The drive shaft of a tracked cleaning robot passes through the frame's wall. A gear turns it on the inside and the track's pulley sits outside. Please design the housing that carries its inner bearing.

All sizes are from the wall's outer face, on the shaft's axis.

- Wall: 6.35 mm aluminium with a reamed 22 mm hole, and two M6 threads 24 mm to either side. The hole must place the shaft, because it sets the gears' centres.
- Bearing: self-aligning, 32 mm outside, 14 mm wide. Its outer face lies at 18 mm, where the pulley's flange stops on the turning inner ring. The outer ring must be held both ways.
- A 16 mm sleeve on the shaft runs inward from the bearing.
- Room: radius 35 mm, where a motor begins, and 30 mm outward.
- Radial load: up to 1 kN.

Wet and gritty outside; 400 a year.

Position matters most here, so the housing centres itself by a spigot and leaves the screws only to clamp. The spigot is 21.96 mm across and 5 mm long, inside the 6.35 mm wall. At 1 kN it presses with 1,000/(22 × 5) = 9 MPa.

It is turned from 6061 bar: bored and grooved, parted off, then held by its rim for the spigot.

The bearing's seat runs from 4 to 18 mm. A floor holds the outer ring on one side, and a circlip in a 33.7 mm groove on the other. The floor is relieved by 1 mm inside a 28 mm circle, so that the inner ring turns free. A 17 mm hole passes the 16 mm sleeve.

At 62 mm outside, the housing keeps 4 mm from the motor and leaves more than 3.5 mm of metal on both sides of each 6.6 mm screw hole. Its 23 mm height gives the groove a solid lip.

The model, in CadQuery:

```python
"""Drive housing. Seats on the frame wall at z = 0; z runs outward, and its bearing ends at z = 18, under a circlip."""

import cadquery as cq

CLEAR = {3: 3.4, 4: 4.5, 5: 5.5, 6: 6.6, 8: 9}  # clearance holes
UNIT_BOLTS = 48
UNIT_H = 18
DRIVE_HOUSING_D, DRIVE_HOUSING_L, DRIVE_HOUSING_HOLE = 62, 23, 17
SPIGOT_D, SPIGOT_L = 22, 5  # the spigot centres the drive shaft in the wall, and so sets the gears' centres
DRIVE_BEARING_D, DRIVE_BEARING_W = 32, 14  # 2201: its standing outer ring slides into an H7 seat
CIRCLIP_GROOVE_D = 33.7
CIRCLIP_GROOVE_W = 1.3

r, seat, spigot, hole, floor = DRIVE_HOUSING_D / 2, DRIVE_BEARING_D / 2, SPIGOT_D / 2 - 0.02, DRIVE_HOUSING_HOLE / 2, UNIT_H - DRIVE_BEARING_W
top, groove, edge = DRIVE_HOUSING_L, CIRCLIP_GROOVE_D / 2, UNIT_H + CIRCLIP_GROOVE_W
profile = [
    (hole, -SPIGOT_L), (spigot - 0.5, -SPIGOT_L), (spigot, 0.5 - SPIGOT_L), (spigot, 0),
    (r - 0.5, 0), (r, 0.5), (r, top - 1), (r - 1, top), (seat + 0.5, top), (seat, top - 0.5),
    (seat, edge), (groove, edge), (groove, UNIT_H), (seat, UNIT_H),
    (seat, floor), (seat - 2, floor), (seat - 2, floor - 1), (hole, floor - 1),
]
housing = (
    cq.Workplane("XZ")
    .polyline(profile)
    .close()
    .revolve(360, (0, 0, 0), (0, 1, 0))
    .copyWorkplane(cq.Workplane("XY", origin=(0, 0, top)))
    .pushPoints([(k * UNIT_BOLTS / 2, 0) for k in (-1, 1)])
    .hole(CLEAR[6])
)

result = housing
```
